- Grips fourteen leads, up to 5 mm thick, on the vertical axis of a robot's base. Above the grip they twist ±170 degrees.
- Datum: that axis, at the underside of the base's foot.
- Two posts face down at 137 mm height, 68 mm ahead of the axis and 22 mm to either side, with M4 threads. Screws go in from below.
- The grommet fits a 32 mm hole in a 3 mm wall; its lip stands 2 mm above and its flange 2 mm below.
- The leads need 200 mm of free height, up to 231 mm.
- Below the grip they turn flat, in bends of three diameters, over a floor at 4 mm.
- A motor stands 24.7 mm behind the axis.
- The leads have plugs on. Their pull across the grip: 50 N.
- 300 a year.

Free length decides the height: 231 − 200 = 31 mm for the top of the grommet, so the gripping face lies at 29 mm. Below the flange, at 24 mm, a 5 mm lead still has the 15 mm it needs to turn flat.

The posts are 108 mm higher, so the plate is a Z: a head on the posts, an upright web, and a foot with the 32 mm hole. It is cut from 3 mm DC01 and bent twice. The web stands 42 mm ahead of the axis, about 24 mm from the screws, so a straight driver reaches them.

The neck by the head is 33 mm wide. There 50 N gives 50 × 108 / 50 mm³ = 108 MPa, under the steel's 140.

A 9 mm slot, open toward the motor, lets the plugged leads in one by one.

The part in CadQuery (millimetres):

```python
"""Base harness plate. A Z that hangs from the posts, and holds the grommet on J1, the base's vertical axis, close over the floor.
z = 0 lies on the posts' faces, 137 above the underside of the foot, and z points down; x points ahead."""

import cadquery as cq

CLEARANCE = {3: 3.4, 4: 4.5, 5: 5.5, 6: 6.6, 10: 11}
HARNESS_PLATE_T = 3
GROMMET_BASE_HOLE = 32
PLATE_SLOT = 9
BASE_R = 100
BASE_POSTS = (68, 22)  # of the harness plate
HARNESS_WEB_X, HARNESS_DROP = 42, 108  # that plate is cranked down, which leaves the leads 200 of free length along J1
BASE_HARNESS_HOLES = [(BASE_POSTS[0], s * BASE_POSTS[1]) for s in (-1, 1)]
HEIGHT = HARNESS_DROP + HARNESS_PLATE_T


def panel(x0, x1, y0, y1, corner=0):
    body = (
        cq.Workplane("XY")
        .center((x0 + x1) / 2, (y0 + y1) / 2)
        .rect(x1 - x0, y1 - y0)
        .extrude(HEIGHT)
    )
    return body.edges("|Z").fillet(corner) if corner else body


def base_harness_outline():
    """Seen along J1."""
    x, y, r = BASE_POSTS[0], BASE_POSTS[1], GROMMET_BASE_HOLE / 2 + 3
    return (
        panel(-r, x, -r, r, 15)
        .union(panel(x - 7, x + 7, -y - 7, y + 7, 5))
        .cut(cq.Workplane("XY").circle(GROMMET_BASE_HOLE / 2).extrude(HEIGHT))
        .cut(panel(-2 * r, 0, -PLATE_SLOT / 2, PLATE_SLOT / 2))
        .cut(cq.Workplane("XY").pushPoints(BASE_HARNESS_HOLES).circle(CLEARANCE[4] / 2).extrude(HEIGHT))
    )


def bent_strip(thick, breadth):
    """A Z-shaped strip, bent to an inside radius of one thickness."""
    inner, outer = thick, 2 * thick
    back, front = HARNESS_WEB_X - thick / 2, HARNESS_WEB_X + thick / 2
    return (
        cq.Workplane("XZ")
        .moveTo(-BASE_R, HARNESS_DROP)
        .lineTo(back - inner, HARNESS_DROP)
        .tangentArcPoint((inner, -inner))
        .lineTo(back, outer)
        .tangentArcPoint((outer, -outer))
        .lineTo(BASE_R, 0)
        .lineTo(BASE_R, thick)
        .lineTo(front + inner, thick)
        .tangentArcPoint((-inner, inner))
        .lineTo(front, HEIGHT - outer)
        .tangentArcPoint((-outer, outer))
        .lineTo(-BASE_R, HEIGHT)
        .close()
        .extrude(breadth / 2, both=True)
    )


result = bent_strip(HARNESS_PLATE_T, BASE_R).intersect(base_harness_outline())
```
